Carries the switches and springs under a mower's large STOP button. Datum: faces of two screw bosses on the cover's underside, midway between them; z up.
- Cover bosses: at x = ±44, for 2.9 mm screws from below.
- Button: 64 × 46 mm, with a flange of 69 × 51. Its underside rests at z = 18.5 and must stop after 3 mm, wherever it is pressed.
- Springs: two, 5.6 mm across, at x = ±25, standing on z = 0. The button's guide pins, 3.3 mm there, run through them to z = -7 when pressed.
- Switch board: 34 × 24 mm, underside at z = 4, screws 2.9 mm at x = ±13. Its plug comes from below at y = -8 and needs 12 × 7 mm.
- A silicone boot will be stretched over whatever surrounds the board. Rain gets past the button.
- Load: a press of 100 N, also on one edge.
- 30,000 a year.

A panicked hand may land on a corner, so the end stop has to follow the whole flange. Four ribs, 2.4 mm thick, rise to z = 15.5 under its four edges. They take the blow, and the switches don't.

The base is a plate of 98 × 51 × 3 mm, screwed up against the cover's bosses. With all 100 N on one end rib, 11 mm from the line of the two screws beside it, the plate sees about 13 MPa.

A long rib is worse, and sets the number of screws. It lies 24 mm off the middle line, so with only two screws on that line, 100 N there would twist the plate about them with 2.4 N m. Each screw would be pulled with some 425 N, and the plate beside it would see 35 to 70 MPa, depending on how much of it shares the load; ASA yields at about 45. So the plate hangs on four screws, at x = ±44 and y = ±18. The nearer two carry 58 N each, and the plate sees about 27 MPa. A press on a corner lands on the ends of two ribs; the nearest screw then carries some 90 N, and the plate sees about 35 MPa.

The cover's designer is asked for four bosses at these places instead of two, each 6.4 mm across with a 2.3 mm pilot hole. Their faces stay at z = 0, and the datum stays midway between them.

Round the board stands a tray wall, 2 mm thick and 8.5 high. Its rim, 39 × 29 mm with round corners, gives the boot an even edge to grip. Water that runs past the button stays outside the wall.

Two posts carry the board and reach 2 mm below the plate, for enough thread. Holes of 3.5 mm guide the button's pins. The plug has its own opening inside the tray.

ASA suits a damp place under a sunlit cover. Everything draws along z.

The part in CadQuery (millimetres):

```python
"""Stop holder. The solid's x and y are the brief's; z counts from the ground under the mower, so the brief's z = 0 is 209 here."""

import cadquery as cq

WALL = 3  # thickness of the plate
SMALL_PILOT = 2.3
SMALL_CLEAR = 3.4
SMALL_BOSS = 6.4
STOP_Y = 71  # the brief's y = 0, counted forward from the mower's axle, as is y in STOP_BOARD
STOP_W = 64
STOP_L = 46
STOP_TRAVEL = 3
STOP_SCREWS = (44, 18)  # the brief's x and y of one of the four
STOP_PLATE, STOP_CEILING = 209, 229.5  # top of the plate, upper stop of the button's flange
STOP_PINS = 25
STOP_TRAY, STOP_PLUG_Y = (39, 29, 5, 217.5), -8  # width, length, corners and top of the wall round the board; its plug
STOP_BOARD = ((0, STOP_Y), 34, 24, STOP_PLATE + 4, [(13, STOP_Y)])


def both(points):
    """Each point, and its twin on the left."""
    return [(side * p[0], *p[1:]) for p in points for side in (1, -1)]


def oblong(w, l, r):
    """A rectangle with rounded corners."""
    return cq.Sketch().rect(w, l).vertices().fillet(r)


def level(z):
    return cq.Workplane("XY", origin=(0, 0, z))


STOP_FLANGE = STOP_CEILING - 2


def stop_tray(more, height, draft):
    w, l, r, _ = STOP_TRAY
    return cq.Workplane("XY").placeSketch(oblong(w + 2 * more, l + 2 * more, r + more)).extrude(height, taper=draft)


low, stop = STOP_PLATE - WALL, STOP_FLANGE - STOP_TRAVEL
tray_height = STOP_TRAY[3] - STOP_PLATE
board_screws = both([(x, y - STOP_Y) for x, y in STOP_BOARD[4]])

holder = level(low).placeSketch(oblong(2 * STOP_SCREWS[0] + 10, STOP_L + 5, 8)).extrude(WALL)
holder = holder.union(stop_tray(0, tray_height, 1).translate((0, 0, STOP_PLATE)))
holder = holder.cut(stop_tray(-2, tray_height, 1).mirror("XY").translate((0, 0, STOP_TRAY[3])))

# the button's flange stops on these ribs, under all four edges
for points, w, l in (
    (both([(STOP_W / 2 + 1, 0)]), 2.4, STOP_L - 8),
    ([(0, STOP_L / 2 + 1), (0, -STOP_L / 2 - 1)], STOP_W - 12, 2.4),
):
    holder = holder.union(level(STOP_PLATE).pushPoints(points).rect(w, l).extrude(stop - STOP_PLATE, taper=1))

holder = (
    holder
    .union(level(STOP_PLATE).pushPoints(board_screws).circle(SMALL_BOSS / 2).extrude(STOP_BOARD[3] - STOP_PLATE, taper=1))
    .union(level(low - 2).pushPoints(board_screws).circle(SMALL_BOSS / 2).extrude(2))
    .copyWorkplane(level(STOP_BOARD[3]))
    .pushPoints(board_screws)
    .hole(SMALL_PILOT)
)

# the plug enters from below
holder = holder.cut(
    cq.Workplane("XY", origin=(0, STOP_PLUG_Y, low)).placeSketch(oblong(12, 7, 1)).extrude(WALL)
)

# four screws, so that a press on a long edge can't twist the plate
holder = (
    holder
    .copyWorkplane(level(STOP_PLATE))
    .pushPoints(both([(STOP_SCREWS[0], side * STOP_SCREWS[1]) for side in (1, -1)]))
    .hole(SMALL_CLEAR)
    .copyWorkplane(level(STOP_PLATE))
    .pushPoints(both([(STOP_PINS, 0)]))
    .hole(3.5)
)

result = holder
```
